A 2 mm aluminium sun shield bridges two camera housings on a robot's tilting head, and someone may lean on its middle with 100 N. The part wanted stiffens it there from below. The shield's underside is 97.5 mm above the tilt axis, the housings' inner faces are 202 mm apart, and the shield's nearest fixings to them are 212 mm apart. Three M3 screws come down through the shield, 10 mm behind the axis, at the middle and 75 mm to either side. Everything tilts over a fixed hood whose farthest corner is 70 mm from the axis. It works outdoors, and 100 are made a year.

On its own the sheet would dip by about 2 mm under the hand, so depth is what helps, and the hood limits it: from 97.5 down to 70 there are 27.5 mm. I make the beam 24.5 mm deep, which leaves 3 mm as it swings past the hood's corner.

It is a channel bent from 1.5 mm aluminium, with a 26 mm upper flange against the shield and a 20 mm lower one. The hand's 100 × 212 / 4 = 5.3 N m gives it less than 10 MPa.

At 200 mm long it stops 1 mm short of each housing. Three 4.2 mm holes take pressed-in M3 nuts, so no loose nut has to be held inside the channel. The lower flange has two slots of 70 × 5 mm. White powder coat protects it.

CAD program (FreeCAD, mm):

```python
"""Shield beam. Stiffens the shield between the pods."""

import FreeCAD as App
import Part
from FreeCAD import Vector

POD_Y = 158
POD_HALF = 57
POD_RIM = 94
SHIM = (6, 1)
LID_T = 2.5
SHIELD_Z = POD_RIM + SHIM[1] + LID_T
BEAM_X, BEAM_Z, BEAM_T, BEAM_SCREWS = 7, 73, 1.5, [(-10, y) for y in (-75, 0, 75)]
CLINCH = {3: (4.2, 6.3, 1.5), 4: (5.4, 7.9, 2), 5: (6.4, 8.7, 2)}


def bores(places, d, depth, above=0.5):
    """Plain holes that go into the work at each place."""
    return [Part.makeCylinder(d / 2, depth + above, p - Vector(0, 0, depth)) for p in places]


def slot(length, width):
    """A round-ended slot along x."""
    a, r = (length - width) / 2, width / 2
    return Part.Face(Part.Wire([
        Part.LineSegment(Vector(-a, -r, 0), Vector(a, -r, 0)).toShape(),
        Part.Arc(Vector(a, -r, 0), Vector(a + r, 0, 0), Vector(a, r, 0)).toShape(),
        Part.LineSegment(Vector(a, r, 0), Vector(-a, r, 0)).toShape(),
        Part.Arc(Vector(-a, r, 0), Vector(-a - r, 0, 0), Vector(-a, -r, 0)).toShape(),
    ]))


def bends(shape, x):
    """The edges along y at one x."""
    return [e for e in shape.Edges if e.BoundBox.YLength > 1 and abs(e.CenterOfMass.x - x) < 0.01]


half = POD_Y - POD_HALF - 1
section = [
    (BEAM_X - 26, SHIELD_Z),
    (BEAM_X, SHIELD_Z),
    (BEAM_X, BEAM_Z),
    (BEAM_X - 20, BEAM_Z),
    (BEAM_X - 20, BEAM_Z + BEAM_T),
    (BEAM_X - BEAM_T, BEAM_Z + BEAM_T),
    (BEAM_X - BEAM_T, SHIELD_Z - BEAM_T),
    (BEAM_X - 26, SHIELD_Z - BEAM_T),
]
outline = Part.makePolygon([Vector(x, -half, z) for x, z in section + section[:1]])
beam = Part.Face(outline).extrude(Vector(0, 2 * half, 0))

# the inside radius is one thickness
beam = beam.makeFillet(2 * BEAM_T, bends(beam, BEAM_X))
beam = beam.makeFillet(BEAM_T, bends(beam, BEAM_X - BEAM_T))

upright = slot(70, 5).rotated(Vector(0, 0, 0), Vector(0, 0, 1), 90)
slots = [upright.translated(Vector(BEAM_X - 9, s * 38, BEAM_Z)).extrude(Vector(0, 0, BEAM_T)) for s in (1, -1)]
beam = beam.cut(slots)
beam = beam.cut(bores([Vector(x, y, SHIELD_Z) for x, y in BEAM_SCREWS], CLINCH[3][0], BEAM_T))

result = beam
Part.show(result)
```
